- An endless track that drives a pool robot over tiles and up walls; one on each side, 80,000 a year.
- Datum: floor under the robot, midway between the axles.
- Driven wheel: axle 167.5 mm forward and 68 up, pitch radius 64, 38 teeth.
- Idler: axle 167.5 mm back and 41 up, pitch radius 37, 22 teeth.
- On both wheels the pitch is 10.6 mm, the teeth are 3.8 wide and 5.3 deep, and their tips lie 1.5 inside the pitch line. Flanges stand 25 mm apart.
- The axles are fixed: nothing takes up slack.
- Pull: 84 N at the motor's rated torque, 125 N at its peak.
- Width available: 36 mm.
- Always wet, with chlorine or salt, sand and sun. The owner fits a new one by hand.

With fixed axles the loop has to be right as moulded, and soft enough to go on by hand. TPU does both, grips wet tile and resists sand. It has to be an ether type, stabilised against sun: water breaks down the ester types.

- The band is 35 mm wide and 3 mm thick. The rated pull gives 84 / (35 x 3) = 0.8 MPa, which TPU bears without cords.
- Stretch sets the grade: 95 Shore A, with a modulus of about 50 MPa. It gives by 0.8 / 50 = 1.6%, at most 12 mm over the 776 mm from the top of the driven wheel round the idler to its foot. To climb out of that wheel's teeth the lugs need 5 mm over a wrap of 3.4 radians, or 17 mm, so they hold at the rated pull. At 85 Shore A, about 20 MPa, the track would give by up to 31 mm and could jump.
- At the motor's peak, 125 N, even 95 Shore A gives by up to 18 mm, so a jammed track could jump. The motor's current limit must be lowered until it pulls 100 N at most, which gives 15 mm.
- It is moulded in its fitted shape, with the upper run hanging by 6 mm.
- 94 lugs inside, 5 mm high, fall between the wheels' teeth with about 2 mm of play. They are 24 mm long, which leaves 0.5 mm to each flange.
- Every second lug has a tread outside, 2.5 mm high. With the band's outer half that fills the 4 mm between pitch line and floor.
- The treads narrow from 7 to 3.6 mm and flare at their ends.
- Cavity and core meet along the middle of the inside, and four slides form the treads.

The part in build123d (millimetres):

```python
"""Track: x forward from midway between the axles, y up from the floor, z across the track from its middle."""

import math
from functools import cache
from build123d import *

FRONT_AXLE, REAR_AXLE = (167.5, 68), (-167.5, 41)  # x, y
TRACK_W = 35
BAND = 3
TREAD_H, TREAD_ROOT, TREAD_TOP, TREAD_FLARE = 2.5, 7, 3.6, 2
LUG_H, LUG_ROOT, LUG_TIP, LUG_INSET = 5, 4.4, 2.8, 5.5
TRACK_LUGS = 94
SAG_R = 2300  # the upper run hangs by 6 mm
FRONT_R, REAR_R = (axle[1] - TREAD_H - BAND / 2 for axle in (FRONT_AXLE, REAR_AXLE))  # pitch radii
BACK = Plane.XZ


def tan(degrees):
    return math.tan(math.radians(degrees))


def polar(radius, degrees, centre=(0, 0)):
    return (centre[0] + radius * math.cos(math.radians(degrees)), centre[1] + radius * math.sin(math.radians(degrees)))


def outline(corners, grow=0):
    """A closed wire through corners (u, v, radius), anticlockwise, moved outward by grow."""
    spots, arcs = [Vector(u, v) for u, v, _ in corners], []
    for k, (_, _, r) in enumerate(corners):
        a, b = (spots[k] - spots[k - 1]).normalized(), (spots[(k + 1) % len(spots)] - spots[k]).normalized()
        turn = math.atan2(a.cross(b).Z, a.dot(b))
        tip = spots[k] + Vector(a.Y + b.Y, -a.X - b.X) * (grow / (1 + a.dot(b)))
        r = r and max(r + grow * math.copysign(1, turn), 0.3)
        reach = r * math.tan(abs(turn) / 2)
        arcs.append((tip - a * reach, tip + (b - a).normalized() * (r / math.cos(turn / 2) - r), tip + b * reach) if r else (tip,))
    edges = []
    for before, arc in zip(arcs[-1:] + arcs, arcs):
        edges += [Edge.make_line(before[-1], arc[0])] + ([Edge.make_three_point_arc(*arc)] if len(arc) > 1 else [])
    return Wire(edges)


def stack(sections, plane=Plane.XY):
    """A ruled solid through (wire, height) sections."""
    return Solid.make_loft([plane.offset(height).location * wire for wire, height in sections], ruled=True)


def prism(corners, start, end, draft=0, grow=0, plane=Plane.XY):
    """The outline at start, drawn to end and narrowing by draft on its way."""
    if not draft:
        return Solid.extrude(plane.offset(start).location * Face(outline(corners, grow)), plane.z_dir * (end - start))
    return stack([(outline(corners, grow), start), (outline(corners, grow - abs(end - start) * tan(draft)), end)], plane)


def loop_runs(front, rear, grow=0):
    """The four runs of a loop round both axles at these radii: bottom, front, the hanging top, rear."""
    f, b = Vector(FRONT_AXLE), Vector(REAR_AXLE)
    span, line = (f - b).length, math.degrees(math.atan2((f - b).Y, (f - b).X))
    low = line - 90 - math.degrees(math.asin((front - rear) / span))
    over = Vector(polar(SAG_R + rear, line + math.degrees(math.acos(((SAG_R + rear) ** 2 + span**2 - (SAG_R + front) ** 2) / (2 * span * (SAG_R + rear)))), REAR_AXLE))
    a, c = (math.degrees(math.atan2((over - p).Y, (over - p).X)) for p in (f, b))
    arc = lambda r, start, end, centre: Edge.make_three_point_arc(*(polar(r, t, centre) for t in (start, (start + end) / 2, end)))
    return [Edge.make_line(polar(rear + grow, low, REAR_AXLE), polar(front + grow, low, FRONT_AXLE)), arc(front + grow, low, a, FRONT_AXLE),
            arc(SAG_R - grow, a + 180, c + 180, (over.X, over.Y)), arc(rear + grow, c, low + 360, REAR_AXLE)]


@cache
def track_stations():
    """A place for each of the track's lugs, on its pitch line: x along the track, y inward."""
    runs = loop_runs(FRONT_R, REAR_R)
    pitch, places, s = sum(run.length for run in runs) / TRACK_LUGS, [], 4
    for run in runs:
        while s < run.length:
            way = run.tangent_at(s / run.length)
            places.append(Location(run.position_at(s / run.length), math.degrees(math.atan2(way.Y, way.X))))
            s += pitch
        s -= run.length
    return places


half, mid = TRACK_W / 2, BAND / 2
lug = prism([(-LUG_ROOT / 2, mid - 0.4, 0), (LUG_ROOT / 2, mid - 0.4, 0), (LUG_TIP / 2, mid + LUG_H, 0), (-LUG_TIP / 2, mid + LUG_H, 0)], LUG_INSET - half, half - LUG_INSET)
flared = lambda width, end, flare: outline([(u * (width / 2 + out), u * v, 0) for u in (1, -1) for out, v in ((flare, -end), (0, 4 - end), (0, end - 4), (flare, end))])
tread = stack([(flared(TREAD_ROOT, half - 0.5, TREAD_FLARE), mid - 0.5), (flared(TREAD_TOP, half - 3.5, TREAD_FLARE / 5), mid + TREAD_H)], BACK)
with BuildPart() as track:
    with BuildSketch():
        add(Face(Wire(loop_runs(FRONT_R, REAR_R, mid)), [Wire(loop_runs(FRONT_R, REAR_R, -mid))]))
    extrude(amount=half, both=True)
    add([place * lug for place in track_stations()] + [place * tread for place in track_stations()[::2]])

result = track.part
```
